A robot's cable chain lies in a sheet-metal tray behind its main beam, and two brackets carry the tray. Design the bracket.

Take the beam's middle plane as zero and measure backward. The beam's underside is flat out to 88 mm, its back face is at 100 mm, and its wall is 8 mm of steel that can be tapped. The tray's floor is level with the beam's underside. It spans 178 to 262 mm and has M3 clearance holes at 186 and 254 mm; the floor is 2.3 mm thick. Nothing else is in the way below.

Tray, chain and cables weigh a few kilograms. The real load is somebody leaning on the tray: allow 150 N on each bracket at 220 mm. Indoors, visible from behind. 600 a year.

Beam and tray share one level, so a flat bar under both does the job with no bend. It is laser-cut from 6.35 mm S235 plate, 40 mm wide, running from 40 to 275 mm.

Two M5 clearance holes at 52 and 78 mm take screws driven up into the beam's wall. The weakest section is at the outer one, where 34.5 mm of width is left. There 150 N x 142 mm = 21 N m gives 92 MPa, against a yield of 235 MPa. A 3 mm plate would reach about 410 MPa and bend.

The same thickness lets the tray's M3 screws thread straight into the arm, so no nuts are needed underneath. Those two holes are tapped through. The corners are rounded to 3 mm, and the arm is painted.

The model, in build123d:

```python
"""Tray arm."""

import math
from functools import cache
from itertools import product as every
from typing import NamedTuple
from build123d import *

RIGHT, LEFT, BACK, FRONT, UP, DOWN = (Vector(v) for v in ((1, 0, 0), (-1, 0, 0), (0, 1, 0), (0, -1, 0), (0, 0, 1), (0, 0, -1)))
CUT = Mode.SUBTRACT


class Bolts(NamedTuple):
    """A screwed joint: thread, length, the way the screws are driven, the seats of their heads, and the length that they clamp."""
    size: int
    length: int
    way: Vector
    seats: list
    grip: float
    kind: str = "Screw"


class Fold(NamedTuple):
    """Bent sheet: the axis of its bends, one face of its section (the metal lies to the left), thickness, and extent along the axis."""
    axis: str
    line: list
    t: float
    span: tuple


def grid(*axes):
    """All points of a rectangular pattern; each coordinate is a number or a row of numbers."""
    return [Vector(p) for p in every(*([a] if isinstance(a, (int, float)) else a for a in axes))]


def both(half, middle=0):
    return (middle - half, middle + half)


def mid(span):
    return (span[0] + span[1]) / 2


PITCH = {3: 0.5, 4: 0.7, 5: 0.8, 6: 1, 8: 1.25, 10: 1.5, 12: 1.75}
CLEARANCE = {3: 3.4, 4: 4.5, 5: 5.5, 6: 6.6, 8: 9, 12: 13.5}
COUNTERBORE = {3: 6.5, 4: 8, 5: 10, 6: 11, 8: 15}
STOUT = 2.28
HEAVY_PLATE = 6.35
TRAY = Fold("x", [(178, 340), (178, 320), (262, 320), (262, 340)], STOUT, (660, 1452))
TRAY_ARM = (40, (40, 275), HEAVY_PLATE)
TRAY_ARM_BOLTS = Bolts(5, 12, UP, grid(0, (52, 78), -TRAY_ARM[2]), TRAY_ARM[2], "Button screw")
TRAY_BOLTS = Bolts(3, 6, DOWN, grid(0, both(34, mid((TRAY.line[1][0], TRAY.line[2][0]))), STOUT), STOUT, "Button screw")


def outline(*loops):
    """A sketch from corners (a, b) or (a, b, radius); further loops are holes."""
    faces = []
    for loop in loops:
        with BuildSketch() as sketch:
            Polygon(*[p[:2] for p in loop], align=None)
            for a, b, radius in (p for p in loop if len(p) == 3):
                fillet(sketch.vertices().sort_by_distance((a, b, 0))[0], radius)
        faces.append(sketch.sketch)
    return faces[0] - faces[1:] if faces[1:] else faces[0]


def oblong(a, b, radius=0):
    """The corners of a rectangle over two spans."""
    return [(p, q, radius)[:3 if radius else 2] for p, q in ((a[0], b[0]), (a[1], b[0]), (a[1], b[1]), (a[0], b[1]))]


def section_plane(axis, span):
    """Sketches across x read (y, z), across y (x, z), across z (x, y)."""
    return {"x": Plane.YZ.offset(min(span)), "y": Plane.XZ.offset(-max(span)), "z": Plane.XY.offset(min(span))}[axis]


def prism(axis, sketch, span, mode=Mode.ADD):
    plane = section_plane(axis, span)
    extrude(plane * (outline(sketch) if isinstance(sketch, list) else sketch), abs(span[1] - span[0]), dir=plane.z_dir, mode=mode)


def boss(d, spots, way, length, mode=Mode.ADD):
    with Locations(*(Plane(Vector(p), z_dir=way) for p in spots)):
        Cylinder(d / 2, length, align=(Align.CENTER, Align.CENTER, Align.MIN), mode=mode)


def drill(d, spots, way, depth):
    boss(d, spots, way, depth, CUT)


def thread(size, spots, way, depth):
    """Blind tapped holes; the core hole runs on for two pitches."""
    drill(size, spots, way, depth)
    drill(round(size - PITCH[size], 1), spots, way, depth + 2 * PITCH[size])


def clear(bolts, sink=0, depth=None):
    drill(CLEARANCE[bolts.size], bolts.seats, bolts.way, depth or bolts.grip)
    if sink:
        drill(COUNTERBORE[bolts.size], bolts.seats, -bolts.way, sink)


def tap(bolts, through=0):
    mouths = [p + bolts.way * bolts.grip for p in bolts.seats]
    if through:
        drill(bolts.size, mouths, bolts.way, through)
    else:
        thread(bolts.size, mouths, bolts.way, math.ceil(bolts.length - bolts.grip + 1.6 * PITCH[bolts.size]))


@cache
def make_tray_arm():
    with BuildPart() as part:
        prism("z", oblong(both(TRAY_ARM[0] / 2), TRAY_ARM[1], 3), (-TRAY_ARM[2], 0))
        clear(TRAY_ARM_BOLTS)
        tap(TRAY_BOLTS, TRAY_ARM[2])
    return part.part


result = make_tray_arm()
```
